- An upright shaft that takes a worm gearbox's turning up to the pinion of a lapping machine's sun gear, at 71 rpm. One per machine, 60 a year.
- Heights are from the upper face of the gearbox's hollow hub.
- Hub: bore 28 mm, keyway 8 mm, from -120 to 0, open below. It alone must set the shaft's height.
- Spacer from 0 to 91 mm and pinion from there to 170.6 mm, both with a 42 mm bore and a 12 mm keyway.
- Upper bearing: self-aligning, bore 40 mm. Its ring reaches from 299.1 to 348.3 mm and is locked to the shaft last.
- Assembly: gearbox, spacer and pinion are in place first. The shaft then comes down through a 56 mm hole in the deck, from 266.9 to 297.1 mm.
- Torque: 310 N m at the sun gear at worst, through 96:64 teeth, so 207 N m.
- Dry and greased.

Since the shaft drops in from above, its diameters grow upward: 28 mm in the gearbox, 42 mm in spacer and pinion, and a 50 mm collar that still passes the deck's 56 mm hole. Only the 40 mm journal above is smaller again, because the bearing comes on last.

An M12 thread in the lower end lets a screw and washer pull the 42 mm shoulder onto the hub. The end stops 1.6 mm inside the hub, so the washer bears on the hub and not on the shaft.

The 42 mm seat is 0.3 mm longer than spacer and pinion together. Without that, a long spacer would hold the shoulder off the gearbox. For the same reason the collar ends 2 mm under the bearing's ring.

The thinnest place is the 24 mm left under the lower keyseat: 16 × 207,000 / (π × 24³) = 76 MPa in shear. Plain C45 bears that unhardened. The shaft is turned between centres and ground on its seats, with reliefs 3 mm wide where the wheel runs out at a shoulder.

CAD program (build123d, mm):

```python
"""Sun countershaft, upright, with its lower end on z = 0; the upper face of the gearbox's hub is at z = 118.4."""

import math
from build123d import *

PLATE_16 = 15.88
PLATE_25 = 25.4
PLATE_32 = 31.75
JOURNAL_FIT = 0.015  # m5 under a bearing's inner ring
SLIP_FIT = 0.025  # g6 in the H7 bore of a keyed hub
KEY_FIT = 0.02  # N9 across a keyseat
RELIEF_W, RELIEF_DEEP = 3, 0.3  # run-out for the grinding wheel at a shoulder
SPOT_FACE = 1.5  # depth to which a seat is machined into rolled plate
BASE_Z = 105
FLOOR_TOP = BASE_Z + PLATE_25
DECK_TOP = 600
DECK_Z = DECK_TOP - PLATE_32
LOWER_TAPER = (95, 145, 32)
SUN_SEAT_D = 58
SUN_GRUB_Z = 1011
DRUM_SHAFT_D = 40
DRUM_TAIL_D = 35
END_SCREW = 12
END_HOLE = 28
FACE = 30
SUN_WHEEL_Z = 440
PINION_LAP = 2
RING_PINION_BORE = 35
LIFT_PINION_BORE = 16
FLANGE_UNIT_Z = DECK_TOP - SPOT_FACE
COUNTER_Z, COUNTER_TOP, COUNTER_D, COLLAR_D, JOURNAL_D, JOURNAL_Z = 183, 655, 42, 50, 40, FLANGE_UNIT_Z + 2
COLLAR_GAP = 2  # the gearboxes set the height of the main and sun countershafts, so their collars stand clear under the flange bearings
SUN_PINION_PLAY = 0.3  # the end screw draws the sun countershaft's own shoulder onto the gearbox; pinion and spacer lie free under the collar
RAIL = 38.1
MOUNT_Z = FLOOR_TOP + RAIL
MOUNT_TOP = MOUNT_Z + PLATE_16
LIFT_SPACER_H = 45
WORM_075 = dict(centres=75, foot=86, top=119, long=172, wide=112, hub=120, bore=28, side=57, spigot=95, circle=115, thread=8, reach=112.5, rails=(-110, 142))
WORM_040 = dict(centres=40, foot=50, top=71.5, long=100, wide=71, hub=78, bore=18, side=36.5, spigot=60, circle=75, thread=6, reach=70)
KEYS = {11: (4, 4, 2.5), 16: (5, 5, 3), 18: (6, 6, 3.5), 24: (8, 7, 4), 28: (8, 7, 4), 35: (10, 8, 5), 40: (12, 8, 5), 42: (12, 8, 5), 58: (12, 8, 5), 95: (20, 12, 7.5)}  # DIN 6885; smaller in the two hollow shafts
UP = (0, 0, 1)
DOWN = (0, 0, -1)
UNDER = (Align.CENTER, Align.CENTER, Align.MAX)


def outline(points):
    """A face through (x, y) or (x, y, corner radius), looking along +z."""
    runs = []
    for before, point, after in zip([points[-1], *points], points, [*points[1:], points[0]]):
        p = Vector(*point[:2])
        if len(point) < 3:
            runs.append([p])
            continue
        a, b = (Vector(*before[:2]) - p).normalized(), (Vector(*after[:2]) - p).normalized()
        half = math.acos(a.dot(b)) / 2
        leg = point[2] / math.tan(half)
        runs.append([p + a * leg, p + (a + b).normalized() * (point[2] / math.sin(half) - point[2]), p + b * leg])
    edges = []
    for run, following in zip(runs, [*runs[1:], runs[0]]):
        if len(run) == 3:
            edges.append(Edge.make_three_point_arc(*run))
        if (following[0] - run[-1]).length > 1e-6:
            edges.append(Edge.make_line(run[-1], following[0]))
    face = Face(Wire(edges))
    return face if face.normal_at().Z > 0 else -face


def section(*points):
    """Half the section of a round piece, through (diameter, z) or (diameter, z, corner radius)."""
    return Plane.XZ * outline([(p[0] / 2, *p[1:]) for p in points])


def stepped(bore, start, *steps, edge=1, mouth=0):
    """The section of a shaft with chamfered ends: steps of (diameter, height reached) or, for a cone, (diameter, height, diameter there); the height start becomes z = 0."""
    points, z = [], 0
    for d, top, *cone in steps:
        points += [p for p in ((d, z), (cone[0] if cone else d, top - start)) if p not in points]
        z = top - start
    low, high = points[0][0], points[-1][0]
    inside = [(bore + 2 * mouth, z), (bore, z - mouth), (bore, mouth), (bore + 2 * mouth, 0)] if mouth else [(bore, z), (bore, 0)]
    return section((low - 2 * edge, 0), (low, edge), *points[1:-1], (high, z - edge), (high - 2 * edge, z), *inside)


def under_shoulder(d, top):
    """The steps of a ground seat and the relief in which it ends."""
    return (d, top - RELIEF_W), (round(d) - 2 * RELIEF_DEEP, top)


def over_shoulder(d, shoulder, top):
    return (round(d) - 2 * RELIEF_DEEP, shoulder + RELIEF_W), (d, top)


def oblong(w, h, r=0, at=(0, 0, 0)):
    return Pos(*at) * outline([(x * w / 2, y * h / 2, r)[: 3 if r else 2] for x, y in ((1, -1), (1, 1), (-1, 1), (-1, -1))])


def facing(point, way):
    """The place whose +z points against way: a screw placed so goes in along way."""
    return Plane(Vector(*point), z_dir=-Vector(*way)).location


def boss(places, d, long, way=UP, mode=Mode.ADD):
    with Locations(*[facing(p, way) for p in places]):
        Cylinder(d / 2, long, align=UNDER, mode=mode)


def drill(places, d, depth, way=DOWN):
    boss(places, d, depth, way, Mode.SUBTRACT)


def keyseat_outline(d, middle, long):
    wide = KEYS[d][0] - KEY_FIT
    return oblong(wide, long, wide / 2, (0, middle))


def keyseat(d, middle, long, turn=0):
    _, high, sunk = KEYS[d]
    extrude(Rot(0, 0, turn) * (Plane.YZ.offset(d / 2 - sunk) * keyseat_outline(d, middle, long)), high, mode=Mode.SUBTRACT)


SIDE_HUB_TOP = MOUNT_TOP + WORM_075["side"] + WORM_075["hub"] / 2
LIFT_AXIS_Z = DECK_Z - LIFT_SPACER_H - WORM_040["side"]
SHAFT_KEYS = {
    "Spindle": [(LOWER_TAPER[0], 534, 50)],
    "Sun shaft": [(SUN_SEAT_D, 460, 32), (SUN_SEAT_D, 460, 32, 180), (SUN_SEAT_D, SUN_GRUB_Z, 36)],
    "Drum shaft": [(DRUM_TAIL_D, 390, 36), (DRUM_TAIL_D, 390, 36, 180), (DRUM_SHAFT_D, 1123, 56)],  # the pair bears 95 MPa in lapping, and 285 if the plates jam
    "Main countershaft": [(COUNTER_D, 260, 63), (COUNTER_D, 375, 63), (COUNTER_D, 523.5, 36)],
    "Sun countershaft": [(WORM_075["bore"], 245, 63), (COUNTER_D, 433, 63)],
    "Ring stub shaft": [(WORM_075["bore"], 245, 63), (COUNTER_D, 333, 36)],
    "Ring countershaft": [(COUNTER_D, 396, 36), (RING_PINION_BORE, 740, 50)],
    "Lift shaft": [(WORM_040["bore"], LIFT_AXIS_Z, 40), (LIFT_PINION_BORE, 678, 25)],
}


def keyseats(shaft, start):
    for d, z, long, *turn in SHAFT_KEYS[shaft]:
        keyseat(d, z - start, long, *turn)


COUNTER_TAIL = under_shoulder(WORM_075["bore"] - SLIP_FIT, SIDE_HUB_TOP)
COUNTER_HEAD = [(COLLAR_D, JOURNAL_Z - COLLAR_GAP), *over_shoulder(JOURNAL_D + JOURNAL_FIT, JOURNAL_Z - COLLAR_GAP, COUNTER_TOP)]

with BuildPart() as part:
    revolve(stepped(0, COUNTER_Z, *COUNTER_TAIL, *under_shoulder(COUNTER_D - SLIP_FIT, SUN_WHEEL_Z + FACE + PINION_LAP + SUN_PINION_PLAY), *COUNTER_HEAD), Axis.Z)
    keyseats("Sun countershaft", COUNTER_Z)
    drill([(0, 0)], END_SCREW, END_HOLE, UP)

result = part.part
```
